- Turns the neck spindle of a small figure 15 degrees each way, takes its return spring and carries its end stop.
- Datum: the spindle's axis and the lower end of its bearing tube; heights are measured down from there.
- Spindle: 2.96 mm, with a dimple for a cone-point M2.5 screw facing the back at 2.85 mm.
- Drive: a level 2 mm pin at 11 mm, moving fore and aft. A fork of 1.2 mm wire, legs 3.6 mm apart, straddles it 8 mm to the figure's left.
- Stop: a 2 mm upright pin, 10 mm in front of the axis, reaches a slot above the tube.
- Return spring: anchored 29 mm to the right and 12.5 mm in front, at 6.6 mm.
- Load: 40 N mm if the head is twisted, so 5 N at the fork and 4 N at the stop.
- Room: 10 mm of height, 23 mm in front.
- 40 a year.

Fork, stop pin and spring all act on one spindle, so one flat crank carries them, and their angles cannot shift against each other. It is milled from brass bar, which solders well to the fork and the pin.

The web is 2 mm thick, with its middle at the height of the spring's anchor, so the spring pulls level. Its hook hole is 13 mm in front of the axis, almost level with the anchor, so the pull is nearly square to the arm.

The fork has two 1.3 mm holes, 3.6 mm apart and 8 mm to the left. The stop pin has a 2.05 mm hole at 10 mm. Both leave a little room for solder. The outline runs 2.5 mm outside the centres of the outer holes.

An 8 mm hub, 5.5 mm long, rises to 0.1 mm below the tube and gives the M2.5 screw 2.5 mm of thread. The whole crank is 7.5 mm high, within the 10 mm allowed.

The model, in CadQuery:

```python
"""Neck crank. The origin is on the spindle's axis at the web's underside, 7.6 mm below the bearing tube's lower end; z points up, -x to the figure's front and -y to its left."""

import cadquery as cq

PIN_HOLE = 2.05
HUB_L = 5.5
HUB_SCREW = 2.5
WHEEL_T = 2
CAM_T = 2
CRANK_HUB_D = 8
CRANK_TAIL_R = 2.5
HOOK_HOLE = 1.2
SHAFT_D = 3
FORK_R = 1.8
FORK_HOLE = 1.3
NECK_ARM = 8
GUIDE_ARM = 10
RETURN_ARM = 13


def hubbed(web_solid, bore, hub_d, hub_l=HUB_L):
    """The web with its hub, bore and set screw hole."""
    hub = cq.Workplane("XY").circle(hub_d / 2).extrude(WHEEL_T + hub_l)
    shaft = cq.Workplane("XY").circle(bore / 2).extrude(WHEEL_T + hub_l)
    screw = cq.Workplane("YZ", origin=(0, 0, WHEEL_T + hub_l / 2)).circle(HUB_SCREW / 2).extrude(hub_d)
    return web_solid.union(hub).cut(shaft).cut(screw)


NECK_CRANK_HOLES = [((FORK_R, -NECK_ARM), FORK_HOLE), ((-FORK_R, -NECK_ARM), FORK_HOLE), ((-RETURN_ARM, 0), HOOK_HOLE), ((-GUIDE_ARM, 0), PIN_HOLE)]

web = (
    cq.Workplane("XY")
    .polyline([at for at, _ in NECK_CRANK_HOLES[2::-1]] + [(FORK_R, FORK_R), (-FORK_R, FORK_R)])
    .close()
    .offset2D(CRANK_TAIL_R, "arc")
    .extrude(CAM_T)
)

crank = hubbed(web, SHAFT_D, CRANK_HUB_D)
for at, d in NECK_CRANK_HOLES:
    crank = crank.cut(cq.Workplane("XY").center(*at).circle(d / 2).extrude(CAM_T))

result = crank
```
